Behind the seat of a simulator's cockpit, two leaning members, left and right, carry a short cross tube to which the rear lift is jointed. Measure from the machine's centre plane and from the floor. Each member stands on a rail 40 mm wide, whose flat top is 660 mm up, at 208 mm from the centre plane. It ends under the cross tube, 40 mm wide and 124 long, whose underside is 916 mm up, at 31 mm from the centre plane and 115 further back. The lift's joint is 203 mm behind the rail's middle and pushes up with 3,200 N at its peak, shared by both members. They are welded in, 60 a year.

Between the two welds the load has no side support, so the member has to resist bending both ways: a 40 x 40 x 2 box tube in S235, 332 mm long on its axis. At the foot each one sees 1,600 N x 203 mm, or 325 N m, which is about 92 MPa in the tube, and some 98 with the thrust along it.

Rail top and cross tube are both level, so the two saw cuts are parallel. Each slants 32 degrees on the two faces whose cut edges run along the rail, and 28 on the other two. With one of the first two faces down on the saw's table, that is a 32 degree mitre with the blade tilted 24 degrees, since tan 28 x cos 32 = 0.45. Turned end for end, the same piece fits the other side, and one saw setting makes all 60.

Two edges of each cut run along the rail. The slant makes the cut 44 mm wide on a 40 mm rail, so the walls overhang by about 2 mm and the weld must bridge that. The upper ends lie side by side on the 124 mm tube without touching.

The model, in CadQuery:

```python
"""Strut."""

import math
import cadquery as cq

PZ = (0, 0, 1)
BOTH = (-1, 1)


def along(a, b, up=PZ):
    """The place of a tube that runs from a to b, its height toward up."""
    a, b, up = cq.Vector(a), cq.Vector(b), cq.Vector(up)
    x = (b - a).normalized()
    return cq.Plane(origin=(a + b) * 0.5, xDir=x, normal=up - x * x.dot(up))


def tan(degrees):
    return math.tan(math.radians(degrees))


REAR_X = 596
FORK_BACK = 62
BRACKET_T = 6
TUBE = (40, 40, 2)
RAIL_X = (-480, 413)
RAIL_TOP = 660
T = TUBE[0]
APEX_X = REAR_X - FORK_BACK - BRACKET_T - T / 2
APEX_Z = 936
STRUT_FOOT, STRUT_HEAD = (RAIL_X[1] - T / 2, 208, RAIL_TOP), (APEX_X, 31, APEX_Z - T / 2)


def tube_radius(section):
    return 1.5 * section[2]


def sawn(section, length, start=(0, 0), end=(0, 0)):
    """Box tube along x, centred; start and end are the (mitre, bevel) of its cuts, as slants seen along z and along y; the bevel is not the saw blade's tilt."""
    w, h, wall = section
    stock = length + 2 * (w + h)
    bore = (
        cq.Workplane("XY")
        .box(stock, w - 2 * wall, h - 2 * wall)
        .edges("|X")
        .fillet(tube_radius(section) - wall)
    )
    tube = cq.Workplane("XY").box(stock, w, h).edges("|X").fillet(tube_radius(section)).cut(bore)
    waste = 4 * (w + h)
    for side, (mitre, bevel) in zip(BOTH, (start, end)):
        cut_plane = cq.Plane(
            origin=(side * length / 2, 0, 0),
            normal=(side, -side * tan(mitre), -side * tan(bevel)),
        )
        tube = tube.cut(cq.Workplane(cut_plane).rect(waste, waste).extrude(waste))
    return tube


STRUT_RUN = cq.Vector(STRUT_HEAD) - cq.Vector(STRUT_FOOT)
STRUT_PLACE = along(STRUT_FOOT, STRUT_HEAD, up=(STRUT_RUN.z, 0, -STRUT_RUN.x))
STRUT_CUT = tuple(-math.degrees(math.atan(way.z / STRUT_PLACE.xDir.z)) for way in (STRUT_PLACE.yDir, STRUT_PLACE.zDir))
STRUT = (TUBE, STRUT_RUN.Length, STRUT_CUT, STRUT_CUT)

result = sawn(*STRUT)
```
